Four M12 × 1 cable sockets need a home inside a robot's elbow, where a fitter can reach them through a window in the side wall. Datum is the inner face of that wall and the level on which the sockets' flanges sit, on the window's upright centre line. The window is 84 mm wide. The wall has two 3.4 mm holes, 22 mm each side of the centre line and 13 mm below the datum level, with room for screw heads outside.

The sockets stand upright. Their flanges are hexagons, 16 mm across flats; their tails hang 9 mm below and the plugs rise above. There is free room to 40 mm from the wall. Plugs are pushed in by hand, about 50 N. 300 a year.

This is a shelf on a wall, and rolled angle already has that shape. A piece of 30 × 20 × 3 mm bright steel angle is sawn to 86 mm, drilled and tapped in a jig, and zinc plated.

The 30 mm leg is the shelf. The four sockets screw straight into M12 × 1 threads, with three turns in the 3 mm steel and no nuts to hold behind. They stand 19 mm from the wall and 22 mm apart. The outer two are 66 mm apart, so all four can be reached through the 84 mm window.

The 20 mm leg lies on the wall and has two M3 threads, so the screws go in from outside and nobody has to reach behind. Pushing a plug with 50 N at 16 mm from the bend gives about 25 MPa in a 22 mm strip of shelf.

CAD program (FreeCAD, mm):

```python
"""Socket rail. x runs along the wall from the window's centre line, y down from the level of the sockets' flanges, z from the wall's inner face into the elbow."""

import FreeCAD as App
import Part
from FreeCAD import Vector

RAIL_W, RAIL_H, RAIL_T, RAIL_L = 30, 20, 3, 86
RAIL_SCREWS = [(-22, 13), (22, 13)]
WRIST_SOCKETS = {name: (22 * k - 33, 19) for k, name in enumerate(("J5 power", "J6 encoder", "J6 power", "J5 encoder"))}

blank = Part.Face(Part.makePolygon([
    Vector(-RAIL_L / 2, y, z)
    for y, z in [(0, 0), (RAIL_H, 0), (RAIL_H, RAIL_T), (RAIL_T, RAIL_T), (RAIL_T, RAIL_W), (0, RAIL_W), (0, 0)]
])).extrude(Vector(RAIL_L, 0, 0))

# M12 x 1 threads for the sockets, M3 threads for the rail's screws
holes = [Part.makeCylinder(12 / 2, RAIL_T + 2, Vector(x, -1, z), Vector(0, 1, 0)) for x, z in WRIST_SOCKETS.values()]
holes += [Part.makeCylinder(3 / 2, RAIL_T + 2, Vector(x, y, -1)) for x, y in RAIL_SCREWS]

result = blank.cut(holes)
Part.show(result)
```
